- Holds a 0.52 kg two-slot PCIe card in its chassis and lets its cooling air out.
- Heights are from the tongue tips, depths from the outer face, sideways sizes from the board's front face.
- Chassis, to PCIe CEM: tongues 10.19 mm wide, starting at +1.27 and +21.59; underside of the top flange at height 120.02; chassis screws at −2.84 and +17.48, 5.08 out from the outer face.
- Board: 1.57 mm thick, with 3.18 mm holes at heights 24.51 and 109.91, 9.4 deep. M3 × 4 screws enter from its front.
- Up to height 115, nothing may stand more than 2.67 mm behind the board.
- An air duct ends against the inner face, from +2.2 to +22 sideways and upwards from height 30. About 1.7 l/s should leave here.
- Indoor air up to 55 °C.
- 10,000 a year.

The standard fixes the outline, the tongues and the 0.86 mm sheet. What remains is to hold the board and pass the air. I use mild steel from a progressive die, painted black.

Two lugs bend in behind the board, with reliefs beside them so that the bends do not tear into the plate. Plain sheet would give an M3 screw less than two threads, so each hole has a drawn collar that makes the thread 1.86 mm long. The screw tips end 2.43 mm behind the board, inside the limit.

Five vents of 11 × 20.5 mm, slanted by 12°, open about 11 cm². At 1.7 l/s the air leaves at 1.5 m/s. The narrow bars between them are 2 mm wide, over twice the sheet's thickness, so they survive piercing. A lip 3 mm deep along the front edge stiffens the side that no lug holds.

The part in FreeCAD (millimetres):

```python
"""Bracket, lying flat: x is the height from the tongue tips, y runs sideways from the board's front face, z inwards from the outer face.
BRACKET_HOLES and VENT_YS count heights from the tips of the board's contact fingers, which lie at x = 15.16."""

import math
import FreeCAD as App
import Part
from FreeCAD import Vector

BOARD_T = 1.57
KEY_X = 57.15
BRACKET_HOLES = [(7.5, 9.35), (7.5, 94.75)]
BRACKET_T, BRACKET_R, BRACKET_H, SLOT_PITCH = 0.86, 0.8, 120.02, 20.32
BRACKET_X, BRACKET_DROP, BRACKET_BACK = KEY_X - 59.05, 15.16, -BOARD_T - 1.27
BRACKET_FRONT = BRACKET_BACK + 18.42 + SLOT_PITCH
TONGUE_W, TONGUE_IN, TONGUE_L, TIP_L, TIP_ANGLE = 10.19, 4.11, 7.27, 5.07, 5
FLANGE_L, FLANGE_BACK, FLANGE_FRONT = 11.43, BRACKET_BACK - 3.17, BRACKET_FRONT - 2.54
SCREW_SLOT, SCREW_SLOT_L, SCREW_OUT = 4.42, 7.5, 5.08
LUG_W, LUG_L, RELIEF, LUG_THREAD, COLLAR_H = 7.95, 12.57, 1.6, 3, 1
LIP_H, LIP_FROM, LIP_TO = 3, 10.5, 114.5
VENT_YS, VENT_W, VENT_SLANT = (23, 36, 49, 68.5, 81.5), 11, 12
VENT_FROM, VENT_TO = 2.5, 23


def outline(corners):
    """A face through corners (x, y) or (x, y, radius)."""
    points = [Vector(c[0], c[1], 0) for c in corners]
    runs = []
    for i, corner in enumerate(corners):
        point = points[i]
        if len(corner) == 2:
            runs.append([point])
            continue
        radius = corner[2]
        back = (points[i - 1] - point).normalize()
        ahead = (points[(i + 1) % len(points)] - point).normalize()
        half = back.getAngle(ahead) / 2
        reach = radius / math.tan(half)
        middle = point + (back + ahead).normalize() * (radius / math.sin(half) - radius)
        runs.append([point + back * reach, middle, point + ahead * reach])
    edges = []
    for previous, run in zip([runs[-1]] + runs[:-1], runs):
        edges.append(Part.LineSegment(previous[-1], run[0]).toShape())
        if len(run) == 3:
            edges.append(Part.Arc(*run).toShape())
    return Part.Face(Part.Wire(edges))


def edge_flange(at, turn, angle, corners, thickness, radius):
    """A bend and its flange, on the edge of a plate that lies on z = 0. Unturned it runs out along +y; its first and last corners end the bend."""
    start, end = corners[0][0], corners[-1][0]
    axis_z = thickness + radius if angle > 0 else -radius
    centre, axis = Vector(0, 0, axis_z), Vector(angle, 0, 0)
    section = Part.Face(Part.makePolygon([
        Vector(start, 0, 0), Vector(end, 0, 0), Vector(end, 0, thickness), Vector(start, 0, thickness), Vector(start, 0, 0),
    ]))
    bend = section.revolve(centre, axis, abs(angle))
    flange = outline(corners).extrude(Vector(0, 0, thickness)).rotated(centre, axis, abs(angle))
    return bend.fuse(flange).rotated(Vector(0, 0, 0), Vector(0, 0, 1), turn).translated(Vector(at[0], at[1], 0))


def tongue(width, length, radius):
    return [(-width / 2, 0), (-width / 2, length, radius), (width / 2, length, radius), (width / 2, 0)]


def bracket_sheet():
    """The bracket's plate, and its flanges: place, turn, angle, corners."""
    bend = BRACKET_T + BRACKET_R
    top, front, root, shoulder = BRACKET_H - BRACKET_R, BRACKET_FRONT - bend, BRACKET_R - BOARD_T, TONGUE_L + TONGUE_IN
    a, b, c, d = [BRACKET_BACK + TONGUE_IN + slot + side for slot in (0, SLOT_PITCH) for side in (0, TONGUE_W)]
    low, high = [y + BRACKET_DROP for _, y in BRACKET_HOLES]
    near, far, deep = LUG_W / 2, LUG_W / 2 + RELIEF, root + 0.8
    relief = lambda x: [(x - far, BRACKET_BACK, 0.8), (x - far, deep, 0.7), (x - near, deep, 0.7), (x - near, root), (x + near, root), (x + near, deep, 0.7), (x + far, deep, 0.7)]
    plate = [(TIP_L, a), (TONGUE_L, a), (shoulder, BRACKET_BACK), *relief(low), (low + far, BRACKET_BACK, 0.8), *relief(high),
             (high + far, FLANGE_BACK + RELIEF), (high + far + RELIEF, FLANGE_BACK), (top, FLANGE_BACK), (top, FLANGE_FRONT), (top - 2.3, FLANGE_FRONT),
             (top - 2.3 - front + FLANGE_FRONT, front), (TONGUE_L + front - d, front), (TONGUE_L, d), (TIP_L, d), (TIP_L, c), (TONGUE_L, c),
             (shoulder, c - TONGUE_IN, 1), (shoulder, b + TONGUE_IN, 1), (TONGUE_L, b), (TIP_L, b)]
    out, slot, half = FLANGE_L - BRACKET_R, SCREW_OUT - BRACKET_R, SCREW_SLOT / 2
    notch = lambda y: [(-y - 3.7, out), (-y - 1.5, out - 3.8, 0.5), (-y + 1.5, out - 3.8, 0.5), (-y + 3.7, out)]  # its corners are cut, not turned down
    flange = [(-FLANGE_FRONT, 0), (-FLANGE_FRONT, out, 1.9), *notch(BRACKET_FRONT - 12.45), *notch(BRACKET_FRONT - 12.45 - SLOT_PITCH), (-FLANGE_BACK, out, 1.9),
              (-FLANGE_BACK, slot + half), (-BRACKET_BACK - half, slot + half, 2.2), (-BRACKET_BACK - half, slot - half, 2.2), (-FLANGE_BACK, slot - half), (-FLANGE_BACK, 0)]
    return plate, [((top, 0), -90, -90, flange),
                   (((LIP_FROM + LIP_TO) / 2, front), 0, 90, tongue(LIP_TO - LIP_FROM, LIP_H - bend, 1)),
                   *[((x, root), 180, 90, tongue(LUG_W, LUG_L - bend, 1.27)) for x in (low, high)],
                   *[((TIP_L, y + TONGUE_W / 2), 90, -TIP_ANGLE, tongue(TONGUE_W, TIP_L - 0.1, 1.9)) for y in (a, c)]]


def vent(y):
    """The corners of an exhaust window in the bracket."""
    x, lean = y + BRACKET_DROP, (VENT_TO - VENT_FROM) / 2 * math.tan(math.radians(VENT_SLANT))
    return [(x + side * VENT_W / 2 + end * lean, z, 1) for side, end, z in ((-1, -1, VENT_FROM), (1, -1, VENT_FROM), (1, 1, VENT_TO), (-1, 1, VENT_TO))]


plate, flanges = bracket_sheet()
bracket = outline(plate).extrude(Vector(0, 0, BRACKET_T))
for y in VENT_YS:
    bracket = bracket.cut(outline(vent(y)).extrude(Vector(0, 0, BRACKET_T)))
for flange in flanges:
    bracket = bracket.fuse(edge_flange(*flange, BRACKET_T, BRACKET_R))

half, straight = SCREW_SLOT / 2, (SCREW_SLOT_L - SCREW_SLOT) / 2
screw_slot = Part.Face(Part.Wire([
    Part.LineSegment(Vector(0, -straight, -half), Vector(0, straight, -half)).toShape(),
    Part.Arc(Vector(0, straight, -half), Vector(0, straight + half, 0), Vector(0, straight, half)).toShape(),
    Part.LineSegment(Vector(0, straight, half), Vector(0, -straight, half)).toShape(),
    Part.Arc(Vector(0, -straight, half), Vector(0, -straight - half, 0), Vector(0, -straight, -half)).toShape(),
])).extrude(Vector(BRACKET_T, 0, 0))
bracket = bracket.cut(screw_slot.translated(Vector(BRACKET_H, BRACKET_BACK + SLOT_PITCH, -SCREW_OUT)))

# drawn collars, tapped M3
lugs = [Vector(y + BRACKET_DROP, -BOARD_T, x - BRACKET_X) for x, y in BRACKET_HOLES]
for lug in lugs:
    collar = Part.makeCylinder((LUG_THREAD + BRACKET_T) / 2, BRACKET_T + COLLAR_H, lug, Vector(0, -1, 0))
    thread = Part.makeCylinder(LUG_THREAD / 2, BRACKET_T + COLLAR_H, lug, Vector(0, -1, 0))
    bracket = bracket.fuse(collar).cut(thread)

result = bracket.removeSplitter()
Part.show(result)
```
